At the left end of an air-driven shuttle, one plate (800 a year) joins the cylinder to the base and backs the end stop. Measure x outward from its inner face, y from the base's front and z from the machine bed. The base offers a deck at z 21, ending at x 40 and y 82.1, with M6 screws from below at x 20, y 42 and 61, and 5 mm pins at x 7 and 33, y 54; M8 screws to the bed pass at x 31, y 18 and 75, and go in from above. The cylinder's cover seats against y 99.5 and rests a lug at z 43, behind y 83, held by M8 bolts at x 9 and 31.5, y 91.5. A stop unit presses on the inner face with 1.6 kN along y 15.5, z 45.5, and its 14 mm absorber reaches 34 mm past that face and is turned by a key from the outer end.

The plate needs accurate faces on several sides and holes from above and below, so it is milled from 6061-T6 bar in two set-ups and hard anodised. Its outline is constant over the 40 mm length.

An open channel, 23.5 mm wide with its floor at z 37, clears the absorber by 1.5 mm below and lets the key in. The front M8 screw goes down through the same channel. At its outermost the absorber lies over that screw's counterbore, which starts at x 24, so the absorber is wound 11 mm inward before the screw goes in or comes out. Both M8 counterbores stop at z 24, so each screw clamps 3 mm of plate as well as the base.

The rear drops behind the base to z 1.5, which gives the cylinder's cover a seat 41.5 mm tall. The M8 threads in the shelf are 17 mm deep.

The stop force acts 38.5 mm in front of the pins, a twist of 62 N m. Pins 26 mm apart take that and the direct push with 2.5 kN each, even if the screws lend no friction.

CAD program (build123d, mm):

```python
"""End plate left. It is drawn with x outward from the inner face and then mirrored, so the finished plate runs from x 0 to -40."""

from math import radians, tan
from typing import NamedTuple
from build123d import *

LENGTH = 730
END_L, END_TOP, END_BOTTOM = 40, 56.5, 1.5  # head covers and end plates
END_X = LENGTH / 2 - END_L
LEAD_IN = 0.3  # chamfer at the mouths of holes
GUIDE_W = 82.1
DECK_Z = 21
MOUNT_X, MOUNT_Y, MOUNT_SPAN = 356, 46.5, 57
MOUNT_D, MOUNT_BORE = 9, (14, 32.5)  # for M8 socket screws
MOUNT_YS = (MOUNT_Y - MOUNT_SPAN / 2, MOUNT_Y + MOUNT_SPAN / 2)
PLATE_FRONT, PLATE_REAR = 0.5, 99.5  # the head cover seats against the rear face
CHANNEL_YS, CHANNEL_Z = (4, 27.5), 37
SHELF_Y, SHELF_Z, HEEL_Y = 82.8, 43, GUIDE_W + 0.2
PLATE_SCREWS = [(END_L / 2, y) for y in (42, 61)]
PLATE_DOWELS = [(x, 54) for x in (7, END_L - 7)]
HOLD_XS, HOLD_Y = (9, 31.5), 91.5  # the bolts that hold the drive unit
RIGHT = (1, 0, 0)
UP = (0, 0, 1)
DOWN = (0, 0, -1)
PITCH = {2.5: 0.45, 3: 0.5, 4: 0.7, 5: 0.8, 6: 1, 8: 1.25}  # ISO coarse


class Holes(NamedTuple):
    """Like holes: where their mouths lie, the way they run, and their steps, each measured from the mouth."""
    places: list
    along: tuple
    d: float
    depth: float
    end: str = "point"  # or "flat", or "through"
    bore: tuple = ()  # counterbore: d, depth
    thread: tuple = ()  # d, pitch, depth
    ream: tuple = ()  # d, depth
    lead: float = LEAD_IN


def tapped(places, along, d, depth):
    return Holes(places, along, round(d - PITCH[d] + 0.01, 1), depth + 4 * PITCH[d], thread=(d, PITCH[d], depth))


def reamed(places, along, d, depth, through=False, under=0):
    return Holes(places, along, d - 0.2, depth + (0 if through else 1), "through" if through else "point", ream=(d - under, depth))


def drill(*groups):
    """Cuts groups of holes out of the part being built."""
    for h in groups:
        steps = [(s[0] / 2, s[-1]) for s in (h.bore, h.thread, h.ream, (h.d, h.depth)) if s]
        r, z = steps[0][0], h.lead
        outline = [(0, 0), (r + h.lead, 0)]
        for r, to in steps:
            if to > z:
                outline += [(r, z), (r, to)]
                z = to
        outline.append((0, z + (r * tan(radians(31)) if h.end == "point" else 0)))
        with BuildSketch(Plane.XZ, mode=Mode.PRIVATE) as half:
            Polygon(*dict.fromkeys(outline), align=None)
        tool = revolve(half.sketch, Axis.Z, mode=Mode.PRIVATE)
        with Locations(*[Plane(p, z_dir=h.along).location for p in h.places]):
            add(tool, mode=Mode.SUBTRACT)


PLATE_HOLES = {
    "rear mounting hole": Holes([(MOUNT_X - END_X, MOUNT_YS[1], END_TOP)], DOWN, MOUNT_D, END_TOP - DECK_Z, "through", MOUNT_BORE, lead=0.1),
    "front mounting hole": Holes([(MOUNT_X - END_X, MOUNT_YS[0], CHANNEL_Z)], DOWN, MOUNT_D, CHANNEL_Z - DECK_Z, "through", (MOUNT_BORE[0], MOUNT_BORE[1] - END_TOP + CHANNEL_Z)),
    "holding bolts": tapped([(x, HOLD_Y, SHELF_Z) for x in HOLD_XS], DOWN, 8, 17),
    "screws": tapped([(x, y, DECK_Z) for x, y in PLATE_SCREWS], UP, 6, 13),
    "dowels": reamed([(x, y, DECK_Z) for x, y in PLATE_DOWELS], UP, 5, 9),
}


def rounded_outline(corners, plane):
    """A sketch of corners (a, b) or (a, b, radius)."""
    with BuildSketch(plane) as outline:
        Polygon(*[c[:2] for c in corners], align=None)
        for a, b, r in (c for c in corners if len(c) == 3):
            fillet(outline.vertices().sort_by_distance((a, b, 0))[0], r)
    return outline.sketch


PLATE_SECTION = [(PLATE_FRONT, DECK_Z), (HEEL_Y, DECK_Z), (HEEL_Y, END_BOTTOM), (PLATE_REAR, END_BOTTOM), (PLATE_REAR, SHELF_Z), (SHELF_Y, SHELF_Z), (SHELF_Y, END_TOP),
                 (CHANNEL_YS[1], END_TOP), (CHANNEL_YS[1], CHANNEL_Z), (CHANNEL_YS[0], CHANNEL_Z), (CHANNEL_YS[0], END_TOP), (PLATE_FRONT, END_TOP)]


def end_plate_with(*holes):
    with BuildPart() as plate:
        extrude(rounded_outline(PLATE_SECTION, Plane.YZ), END_L, dir=RIGHT)
        drill(*PLATE_HOLES.values(), *holes)
    return plate.part


with BuildPart() as plate:
    add(end_plate_with())
    mirror(about=Plane.YZ, mode=Mode.REPLACE)

result = plate.part
```
